Top cover of a toy quadcopter, which also holds the heads of its four motors. Heights are from the floor, plan from the craft's centre, rear +y, in mm.
- Sits on an X-shaped board: top z = 15.1, ends R4.7 about the motor axes.
- Motors at x, y = ±16.65: 6.0 cans up to z = 18.6, 0.7 mN m at stall, 0.08 N of lift. Propeller stems of 2.7 reach down to z = 19.3; blades sweep above z = 21.7.
- Lower shell's loops, outward of each motor: inner radius 4.85, opening 5.1 wide, bar underside z = 16.05.
- Guard collars: bore 7.56, z = 17.3 to 19.5, with two 1.0 wide barbs standing 0.5 inward, square to the diagonal, below z = 18.6.
- Thread-forming 1.2 screws at x, y = ±9.3 rise 2.6 above the board.
- Rear charging socket: 4.6 wide, 1.9 high.
- 200,000 a year, from tools without side cores.

Screws form their own thread here and the motor grip must last, so I choose ABS, which swells far less with damp than nylon. It is injection moulded with walls of mostly 0.9 mm, thinned to 0.6 mm round the motor heads.

Each motor gets a cap of 3.75 mm radius, to suit the guard's collar. Its 6.3 mm bore clears the can, and three crush ribs on a 5.8 mm circle grip the top and take the torque. The roof lies 0.2 mm above the can, so a can that slips is caught. A 3.7 mm hole leaves 0.5 mm round the propeller's stem.

The windows for the barbs run up from inside the cap's foot, so the core forms them without a slide. The lugs for the loops have a lead-in underneath.

Bosses of 2.8 mm bear on the board, with 0.95 mm pilots 3.1 mm deep. The crown stops at 20.45 mm, more than 1 mm under the blades, and its gate breaks off in a shallow dimple.

The model, in build123d:

```python
"""Upper shell."""

import math
from functools import cache
from build123d import *

PITCH = 33.3
REACH = PITCH / math.sqrt(2)
ARMS = {"front left": 315, "front right": 225, "rear right": 135, "rear left": 45}
FIRST_ARM = min(ARMS.values())
WAIST = 10.4
WAIST_R = 15.5
POD_R = 4.7
NECK_R = 1.2
BOARD_Z = 14.1
BOARD_T = 1.0
DECK_Z = BOARD_Z + BOARD_T
SCREW_XY = 9.3
SCREW_HOLE_D = 1.4
TOP_WALL = 0.9
TOP_DRAFT = 4
CANOPY_Z = 20.45
CROWN = [(0, 0), (4, 0.12), (7, 0.38), (9, 0.8), (11.5, 2.1)]  # distance from the middle, drop; the same along x and y
NOTCH_U, NOTCH_Z, NOTCH_LEAN = 9.25, 19.6, 26
TONGUE = [(8, 2.3), (12.5, 0.8)]  # u, half width
TONGUE_POCKET = [(8, 1.3), (10.8, 0.55)]  # keeps the wall even
TOP_KNEE_Z = 16.6
TOP_ARM = [(8, 3.45, 18.85, 0.4, 6.2), (11, 2.75, 18.7, 0.3, 4.55), (14, 2.15, 18.5, 0.2, 3.3), (17, 1.75, 18.3, 0.12, 2.75),
           (19, 1.8, 18.15, 0.1, 2.7), (21.5, 2.1, 17.9, 0.1, 2.9)]  # u, half width and height of the back, its camber, half width at the knee
PANEL = [(13.8, 0), (14.45, 1.35), (18.6, 1.2), (18.2, 0)]
PANEL_Z, PANEL_FALL = 18.35, 4.5  # floor at the inner end, degrees of fall
SIDE_WINDOW_W, SIDE_WINDOW_Y, SIDE_WINDOW_TIP, SIDE_WINDOW_Z = 3.0, 8.95, 8.5, 17.6
SHOULDER_Z = 17.3
CAP_R, CAP_Z, CAP_EDGE_R, CAP_HOLE_D = 3.75, 19.7, 0.5, 3.7
CAP_BORE_D = 6.3
CAP_GRIP_D, CAP_RIB_W, CAP_RIB_Z = 5.8, 0.25, 17.8  # three crush ribs hold the top of the 6 mm can
GATE_D, GATE_DEPTH = 1.4, 0.15  # the dimple in which the gate breaks off
CAP_WINDOW_W, CAP_VENT_W, CAP_WINDOW_Z = 1.3, 2.2, 18.6
LUG_R, LUG_W, LUG_H = 5.25, 4.6, 0.75
BOSS_D, BOSS_Z = 2.8, 18.1
PILOT_D, PILOT_DEPTH = 0.95, 3.1
SOCKET_GAP_W, SOCKET_GAP_H = 5.0, 2.1
UP = (Align.CENTER, Align.CENTER, Align.MIN)
OUT = (Align.MIN, Align.CENTER, Align.MIN)


def tan(degrees):
    return math.tan(math.radians(degrees))


def arms():
    return PolarLocations(0, 4, FIRST_ARM)


def pods():
    return PolarLocations(REACH, 4, FIRST_ARM)


def screws():
    return GridLocations(2 * SCREW_XY, 2 * SCREW_XY, 2, 2)


def mirrored(points):
    """The closed outline of which points are the half on +y."""
    return [(x, -y) for x, y in points if y] + points[::-1]


def turned(points):
    """The solid that a profile of (radius, height) sweeps about z."""
    with BuildPart() as solid:
        with BuildSketch(Plane.XZ):
            with BuildLine():
                Polyline(points, close=True)
            make_face()
        revolve()
    return solid.part


def slab(points, width):
    """A profile of (x, height), extruded to both sides along y."""
    with BuildPart() as solid:
        with BuildSketch(Plane.XZ):
            with BuildLine():
                Polyline(points, close=True)
            make_face()
        extrude(amount=width / 2, both=True)
    return solid.part


def prism(points, z, height, taper=0):
    """A plan outline, given anticlockwise, that rises from z."""
    with BuildPart() as solid:
        with BuildSketch(Plane.XY.offset(z)):
            with BuildLine():
                Polyline(points, close=True)
            make_face()
        extrude(amount=height, taper=taper)
    return solid.part


@cache
def outline(inset=0.0):
    """The X of the frame: four pods joined by concave sides."""
    with BuildSketch() as plan:
        Rectangle(PITCH, PITCH)
        with PolarLocations(WAIST + WAIST_R, 4):
            Circle(WAIST_R + inset, mode=Mode.SUBTRACT)
        with pods():
            Circle(POD_R - inset)
        fillet([v for v in plan.vertices() if math.hypot(v.X, v.Y) < REACH], NECK_R + inset)
    return plan.sketch


def outline_body(inset, z0, z1, draft):
    """The outline from z0 to z1, leaning in by its draft away from the board."""
    with BuildPart() as body:
        for z in (z0, z1):
            with BuildSketch(Plane.XY.offset(z)):
                add(outline(inset + (z - DECK_Z if z1 > z0 else BOARD_Z - z) * tan(draft)))
        loft(ruled=True)
    return body.part


def arm_body(rows, knee_z, wall):
    """An arm lofted along x: a cambered back between two flanks, which run on past the outline and the parting."""
    way = 1 if rows[0][2] > knee_z else -1
    with BuildPart() as arm:
        for u, back, z, camber, knee in rows:
            run = (knee - back) / abs(z - knee_z)
            edge_z, foot_z = z - way * wall, knee_z - way * 3
            edge = back + wall * run - wall * math.hypot(1, run)
            foot = edge + run * abs(edge_z - foot_z)
            with BuildSketch(Plane.YZ.offset(u)):
                with BuildLine():
                    ThreePointArc((-edge, edge_z), (0, edge_z + way * camber), (edge, edge_z))
                    Polyline((edge, edge_z), (foot, foot_z), (-foot, foot_z), (-edge, edge_z))
                make_face()
        loft()
    return arm.part


def canopy_body(wall):
    """The cushion of the canopy, notched at each arm, where a tongue of it runs on along the arm."""
    crown = [(-d, drop) for d, drop in reversed(CROWN[1:])] + CROWN
    base_z, edge = DECK_Z - 2, CROWN[-1][0]
    with BuildPart() as cushion:
        for x, sag in crown:
            with BuildSketch(Plane.YZ.offset(x)):
                with BuildLine():
                    top = Spline([(y, CANOPY_Z - wall - sag - drop) for y, drop in crown])
                    Polyline(top @ 1, (edge, base_z - 1), (-edge, base_z - 1), top @ 0)
                make_face()
        loft()
    with BuildPart() as canopy:
        half = NOTCH_U + (NOTCH_Z - base_z) * tan(NOTCH_LEAN) - wall / math.cos(math.radians(NOTCH_LEAN))
        with BuildSketch(Plane.XY.offset(base_z)):
            Rectangle(2 * half, 2 * half, rotation=FIRST_ARM)
        extrude(amount=CANOPY_Z - base_z + 1, taper=NOTCH_LEAN)
        with arms():
            add(prism(mirrored(TONGUE_POCKET), SHOULDER_Z, 2.5, taper=3) if wall else prism(mirrored(TONGUE), TOP_ARM[2][2], 3, taper=10))
        add(cushion.part, mode=Mode.INTERSECT)
    return canopy.part


def top_pod(wall):
    """Shoulder and motor cap; with a wall, the room under them."""
    base_z, far = DECK_Z - 2, POD_R + 1.5
    with BuildPart() as pod:
        with BuildSketch(Plane.XZ) as profile:
            with BuildLine():
                if wall:
                    bore, top = max(CAP_R - wall, CAP_BORE_D / 2), CAP_Z - wall
                    Polyline((0, base_z), (far, base_z), (far, SHOULDER_Z - wall), (bore + 0.3, SHOULDER_Z - wall),
                             (bore, SHOULDER_Z - wall + 0.3), (bore - 0.02, top), (0, top), close=True)
                else:
                    Polyline((0, base_z), (far, base_z), (far, TOP_KNEE_Z - 1.8), (POD_R - 0.35, SHOULDER_Z), (CAP_R, SHOULDER_Z),
                             (CAP_R - 0.05, CAP_Z), (0, CAP_Z), close=True)
            make_face()
            if not wall:
                fillet([v for v in profile.vertices() if v.X > 0 and v.Y > CAP_Z - 0.01], CAP_EDGE_R)
        revolve()
    return pod.part


@cache
def top_body(wall=0.0):
    """The upper shell as one solid; with a wall, the room inside it."""
    below = 1 if wall else 0
    with BuildPart() as body:
        add(canopy_body(wall))
        with arms():
            add(arm_body(TOP_ARM, TOP_KNEE_Z, wall * 1.1))
        with pods():
            add(top_pod(wall))
        add(outline_body(wall, DECK_Z - below, CANOPY_Z + 1, TOP_DRAFT), mode=Mode.INTERSECT)
    return body.part


@cache
def side_window():
    """The five-sided window in the front and in each side of the canopy, drawn on +x."""
    half = SIDE_WINDOW_W / 2
    plan = mirrored([(SIDE_WINDOW_TIP, 0), (SIDE_WINDOW_Y, half), (WAIST + 1, half)])
    with BuildPart() as window:
        for z, grow in ((SIDE_WINDOW_Z, -0.07), (CANOPY_Z + 1, 0.14)):
            with BuildSketch(Plane.XY.offset(z)):
                Polygon(*plan, align=None)
                offset(amount=grow, kind=Kind.INTERSECTION)
        loft(ruled=True)
    return window.part


def side_windows():
    return PolarLocations(0, 3, 180, 270)


@cache
def cap_windows():
    """Three windows at the foot of a motor cap, which the core opens from below; the guard's barbs catch in the outer two."""
    low_z = DECK_Z - 0.5
    with BuildPart() as windows:
        for angle, width in ((-90, CAP_WINDOW_W), (0, CAP_VENT_W), (90, CAP_WINDOW_W)):
            with BuildSketch(Plane.XY.offset(low_z)):
                Rectangle(CAP_R + 1, width, align=(Align.MIN, Align.CENTER), rotation=angle)
            extrude(amount=CAP_WINDOW_Z - low_z)
        add(turned([(0, low_z), (CAP_R + 0.2, low_z), (CAP_R + 0.02, CAP_WINDOW_Z), (0, CAP_WINDOW_Z)]), mode=Mode.INTERSECT)
    return windows.part


def pod_lug():
    """The lug that the lower shell's loop catches, with a lead-in underneath."""
    with BuildPart() as lug:
        add(turned([(POD_R - 0.4, DECK_Z), (POD_R + 0.1, DECK_Z), (LUG_R, DECK_Z + LUG_H - 0.3), (LUG_R, DECK_Z + LUG_H), (POD_R - 0.4, DECK_Z + LUG_H)]))
        Box(2 * POD_R, LUG_W, CAP_Z, align=OUT, mode=Mode.INTERSECT)
    return lug.part


def cap_rib():
    """A crush rib in the bore of a motor cap, with a lead-in underneath."""
    grip, bore, roof_z = CAP_GRIP_D / 2, CAP_BORE_D / 2 + 0.1, CAP_Z - TOP_WALL + 0.1
    return slab([(bore, CAP_RIB_Z - 0.8), (bore, roof_z), (grip, roof_z), (grip, CAP_RIB_Z)], CAP_RIB_W)


def arm_panel():
    """The sunk panel on the back of an arm."""
    floor = Plane((PANEL[0][0], 0, PANEL_Z), x_dir=(1, 0, -tan(PANEL_FALL)), z_dir=(tan(PANEL_FALL), 0, 1))
    with BuildPart() as panel:
        add(prism(mirrored(PANEL), DECK_Z, 5))
        split(bisect_by=floor)
    return panel.part


@cache
def make_upper_shell():
    with BuildPart() as shell:
        add(top_body())
        add(top_body(TOP_WALL), mode=Mode.SUBTRACT)
        with arms():
            add(arm_panel(), mode=Mode.SUBTRACT)
        with side_windows():
            add(side_window(), mode=Mode.SUBTRACT)
        with pods():
            add(pod_lug())
            add(cap_windows(), mode=Mode.SUBTRACT)
            with Locations((0, 0, SHOULDER_Z)):
                Cylinder(CAP_HOLE_D / 2, 5, align=UP, mode=Mode.SUBTRACT)
        with pods(), PolarLocations(0, 3, 60):
            add(cap_rib())
        with Locations((0, 0, CANOPY_Z - GATE_DEPTH)):
            Cone(GATE_D / 2 - 0.2, GATE_D / 2 + 0.2, 2 * GATE_DEPTH, align=UP, mode=Mode.SUBTRACT)
        # Screw bosses, which also bear on the board
        with screws(), Locations((0, 0, DECK_Z)):
            Cone(BOSS_D / 2, BOSS_D / 2 + 0.05, BOSS_Z - DECK_Z, align=UP)
            Cylinder(PILOT_D / 2, PILOT_DEPTH, align=UP, mode=Mode.SUBTRACT)
            Cone(SCREW_HOLE_D / 2, PILOT_D / 2, 0.2, align=UP, mode=Mode.SUBTRACT)
        # Opening for the charging plug
        with Locations((0, WAIST, DECK_Z)):
            Box(SOCKET_GAP_W, 4, SOCKET_GAP_H, align=UP, mode=Mode.SUBTRACT)
    return shell.part


result = make_upper_shell()
```
